A small gas pressure regulator stands just above a cart's frame rail, where its knob can be reached. This part holds it and the light tube line on both sides.

Origin: the rail's inner face, at the regulator's axis along the rail, height from the rail's top.

- Rail: 40 high, with an 8 mm slot 20 below the top for an M5 nut.
- Regulator: 27 in diameter, underside at +17, axis 3 inward of the rail face. Two M3 threads in its underside, 6 either side of the axis along the rail and 11 inward of the rail face.
- A tray wall runs parallel to the rail face, 3 away from it, up to 2 below the rail's top. It has an access hole, 14 in diameter, at slot height and 14 along the rail from the regulator's axis, to the left as seen from the tray.
- The height must be adjustable by about 3, since the tube line is rigid.
- A hand may push the knob sideways with 30 N, 54 above the regulator's underside.
- Indoors, cleanroom; 300 a year.

The gap between rail and tray is 3 mm, so whatever goes down there must be thinner. A folded angle of 2 mm sheet fits, with 1 to spare. I use S355, laser cut, folded and powder coated, with an inside radius of 3.

The leg is 48 long and 50 wide. The hand's push is worst when it pulls the leg off the rail. It then acts 91 mm above the screw, 2,730 N mm on a section of 30 mm³ beside the slot, or 92 MPa, far below the steel's 355.

An upright slot, 8.5 x 5.5, lies 37 below the regulator's seat, level with the rail's slot. It gives the 3 mm of height adjustment. It sits in the middle of the width, in line with the tray's access hole.

The foot is only 16 deep, enough for two 3.4 mm holes 11 from the heel. They are off centre by 14, because the regulator is. They clear the bend by about 4, so the fold doesn't pull them oval.

CAD program (FreeCAD, mm):

```python
"""Regulator bracket. Drawn upside down: the regulator stands against z = 0, 17 above the rail's top, and the leg lies on the rail's inner face, y = 0.
x = 0 is the middle of the width, at the tray's access hole; the regulator's axis is at x = 14."""

import math

import FreeCAD as App
import Part
from FreeCAD import Vector

PROFILE = 40
CART_D = 630
DECK_Z = 890
HALF = PROFILE / 2
POST_Y = CART_D / 2 - HALF
HIGH_Z = DECK_Z - HALF
BRACKET_T = 2
LOOP_Y = -272
LOW_LINE_Z = 919
REGULATOR_X = -101
REGULATOR_BASE = 12
REGULATOR_SCREWS, STAY_X, STAY_W, STAY_FOOT, STAY_LEG = [(-6, 8), (6, 8)], REGULATOR_X + 14, 50, 16, 48
STAY_BEND_R = 1.5 * BRACKET_T  # the least inside radius for S355


def angle(foot, height, width, r=BRACKET_T):
    """Its heel lies on the x axis, the foot toward +y and the leg up."""
    t = BRACKET_T
    x = -width / 2
    c = r + t  # centre of the bend, and its outside radius
    outer_mid = c - c * math.sqrt(0.5)
    inner_mid = c - r * math.sqrt(0.5)
    section = Part.Wire([
        Part.makeLine(Vector(x, 0, height), Vector(x, 0, c)),
        Part.Arc(Vector(x, 0, c), Vector(x, outer_mid, outer_mid), Vector(x, c, 0)).toShape(),
        Part.makeLine(Vector(x, c, 0), Vector(x, foot, 0)),
        Part.makeLine(Vector(x, foot, 0), Vector(x, foot, t)),
        Part.makeLine(Vector(x, foot, t), Vector(x, c, t)),
        Part.Arc(Vector(x, c, t), Vector(x, inner_mid, inner_mid), Vector(x, t, c)).toShape(),
        Part.makeLine(Vector(x, t, c), Vector(x, t, height)),
        Part.makeLine(Vector(x, t, height), Vector(x, 0, height)),
    ])
    bracket = Part.Face(section).extrude(Vector(width, 0, 0))
    corners = []
    for e in bracket.Edges:
        p = e.CenterOfMass
        at_side = abs(abs(p.x) - width / 2) < 1e-4
        at_end = abs(p.z - height) < 1e-4 or abs(p.y - foot) < 1e-4
        if at_side and at_end:
            corners.append(e)
    return bracket.makeFillet(2, corners)


def upright_slot(length, width, z, depth):
    """A slot along z, centred on x = 0, from y = 0 toward +y."""
    r = width / 2
    low, high = z - length / 2 + r, z + length / 2 - r
    outline = Part.Wire([
        Part.makeLine(Vector(r, 0, low), Vector(r, 0, high)),
        Part.Arc(Vector(r, 0, high), Vector(0, 0, high + r), Vector(-r, 0, high)).toShape(),
        Part.makeLine(Vector(-r, 0, high), Vector(-r, 0, low)),
        Part.Arc(Vector(-r, 0, low), Vector(0, 0, low - r), Vector(r, 0, low)).toShape(),
    ])
    return Part.Face(outline).extrude(Vector(0, depth, 0))


bracket = angle(STAY_FOOT, STAY_LEG, STAY_W, STAY_BEND_R)
bracket = bracket.cut(upright_slot(8.5, 5.5, LOW_LINE_Z - REGULATOR_BASE - HIGH_Z, BRACKET_T))
for x, y in REGULATOR_SCREWS:
    hole_at = Vector(STAY_X - REGULATOR_X + x, LOOP_Y + POST_Y - HALF + y, -1)
    bracket = bracket.cut(Part.makeCylinder(3.4 / 2, BRACKET_T + 2, hole_at))

result = bracket
Part.show(result)
```
